This plate covers the underside of a racing quadcopter's flat aluminium bottom plate, keeps grit out of most pockets in its body and takes scrapes. Measured from the craft's centre with y aft, eight 2 mm screws pass through it at x ±9.7, y -75; ±20.7, -39; ±18.1, -22; and ±20.8, 9. A removable cover, 28 x 46 x 1.5 mm with 3 mm corners, must lie flush in it, centred at y -3. At the nose a headlight strip 13.4 mm wide passes down, its rear face at y -78. The plate may come flush with the bottom plate's edge, which is 22.9 mm from the centreline at y -32 and 25.9 mm at y 13, and must stay ahead of screw heads at y 48. It carries no flight load, works outdoors in the dry, and 5,000 a year are needed.

With scrapes and screw clamping as the only loads, lightness counts most. Phenolic laminate is about half as dense as aluminium and does not conduct. It is routed from sheet, so the outline needs no tooling.

- Thickness is 1.5 mm, equal to the cover, so the two lie flush.
- The opening is 28.4 x 46.4 mm, 0.2 mm clear all round, with 3.2 mm corners that a router can cut.
- The screw holes are 2.2 mm. A web of 2.8 mm is left between the opening and the holes at y -22.
- A nose notch 14 mm wide runs back to y -76. It clears the headlight strip by 0.3 mm a side and 2 mm behind.
- The plate ends at y 26. That leaves a 5.8 mm strip behind the opening and stays well ahead of the screw heads.

The part in build123d (millimetres):

```python
"""Belly plate."""

import math
from build123d import *

SHEET = 1.5
M2_CLEAR = 2.2
NOSE_EDGE = [(7, -76, 1.6), (7, -82, 0.5), (9, -82, 1), (13.5, -79, 1)]
WAIST = [(22.5, -32, 8), (25.5, 13, 10)]
HATCH_Y = -3
HATCH_W = 28
HATCH_L = 46
SKID_SCREW = (9.7, -75)
ARCH_FOOT = (20.7, -39)
COVER_SCREWS = [(20.8, 9), (18.1, -22)]


def pair(*points):
    """Each point and its mirror image in x."""
    return [(side * p[0], *p[1:]) for p in points for side in (1, -1)]


def whole(half):
    """A full outline from its half on +x."""
    return [*half, *((-p[0], *p[1:]) for p in reversed(half))]


def outline(corners, plane=Plane.XY):
    """A sketch through corners (x, y) or (x, y, radius)."""
    clockwise = sum(a[0] * b[1] - a[1] * b[0] for a, b in zip(corners, [*corners[1:], corners[0]])) < 0
    corners = corners[::-1] if clockwise else corners
    points, runs = [Vector(*c[:2]) for c in corners], []
    for k, (p, corner) in enumerate(zip(points, corners)):
        a, b = (points[k - 1] - p).normalized(), (points[(k + 1) % len(points)] - p).normalized()
        half, r = math.acos(max(-1, min(1, a.dot(b)))) / 2, corner[2] if len(corner) > 2 else 0
        runs.append((p + a * r / math.tan(half), p + (a + b).normalized() * r * (1 / math.sin(half) - 1), p + b * r / math.tan(half)) if r else (p,))
    with BuildSketch(plane) as sketch:
        with BuildLine():
            for run, following in zip(runs, runs[1:] + runs[:1]):
                if len(run) == 3:
                    ThreePointArc(*run)
                if (following[0] - run[-1]).length > 1e-5:
                    Line(run[-1], following[0])
        make_face()
    return sketch.sketch


BELLY_HOLES = pair(SKID_SCREW, ARCH_FOOT, *COVER_SCREWS)

with BuildPart() as part:
    extrude(outline(whole([*NOSE_EDGE, (15, -75.3, 2), (15, -52, 5), (25, -42, 3), *WAIST, (25.8, 19, 2), (19, 26, 3)])), SHEET)
    with BuildSketch():
        with Locations((0, HATCH_Y)):
            RectangleRounded(HATCH_W + 0.4, HATCH_L + 0.4, 3.2)
        with Locations(*BELLY_HOLES):
            Circle(M2_CLEAR / 2)
    extrude(amount=SHEET, mode=Mode.SUBTRACT)

result = part.part
```
